When a palletizer's column overruns its swing, this part strikes a sliding stop on the base and drives it into a buffer.

- It is fixed under the column's flange, a 25 mm steel plate with a 30.5 mm through hole, 90 mm from the slew axis.
- The stop's nose is 18 mm wide along the path and centred on the same 90 mm radius, opposite the pin's middle position. Its top is 36 mm below the flange, and the shoe around it 59 mm below.
- First contact: about 166° of turn, either way.
- Force: 540 J over 56 mm of buffer travel, a mean of 9.6 kN, and more at the end.
- It may not touch the shoe.

The contact angle fixes the tip's diameter. At 166° the pin's centre is 90 × sin 14° = 21.8 mm from the nose's centre. Take off 9 mm for half the nose and a radius of about 13 remains, so the tip is 26 mm.

The pin reaches 56 mm down. That overlaps the nose by 20 mm and clears the shoe by 3. Above the tip it widens by a cone to 40 mm, since bending grows toward the flange. The 40 mm shoulder seats on the flange's underside. The 30 mm shank is 22 mm long in the 25 mm plate, which leaves a 3 mm recess on top for the weld.

It is turned from S355 bar, which welds well. The mean force at a 46 mm lever gives about 167 MPa in the shank. The end of the stroke pushes harder. Even a buffer of constant stiffness would end at twice the mean force, or 335 MPa, and S355 this thick yields at about 345. The polyurethane buffer stiffens as it closes, so a pin held by its shank alone can bend.

The weld on top is therefore not enough: the 40 mm shoulder is also welded to the flange's underside, all round, with a fillet of 7 mm leg. The 40 mm section then takes the bending, at about 71 MPa under the mean force and 142 under twice that, and the fillet sees about as much. This joint still needs a full-speed test. The program draws the pin without its welds.

CAD program (CadQuery, mm):

```python
"""Stop pin."""

import cadquery as cq

STOP_PIN = (40, 56)  # its shoulder is welded all round to the flange's underside, with a fillet of 7 mm leg
STOP_TIP = (26, 23)
STOP_SHANK = (30, 22)

STOP_PIN_BELOW = [(STOP_TIP[0] / 2 - 1, -STOP_PIN[1]), (STOP_TIP[0] / 2, 1 - STOP_PIN[1]), (STOP_TIP[0] / 2, STOP_TIP[1] - STOP_PIN[1]),
                  (STOP_PIN[0] / 2, STOP_TIP[1] - STOP_PIN[1] + (STOP_PIN[0] - STOP_TIP[0]) / 2)]
STOP_PIN_ABOVE = [(STOP_SHANK[0] / 2 - 1, STOP_SHANK[1]), (STOP_SHANK[0] / 2, STOP_SHANK[1] - 1), (STOP_SHANK[0] / 2, 0), (STOP_PIN[0] / 2, 0)]

pin = (
    cq.Workplane("XZ")
    .polyline([(0, -STOP_PIN[1]), *STOP_PIN_BELOW, *STOP_PIN_ABOVE[::-1], (0, STOP_SHANK[1])])
    .close()
    .revolve(360, (0, 0), (0, 1))
)

result = pin
```
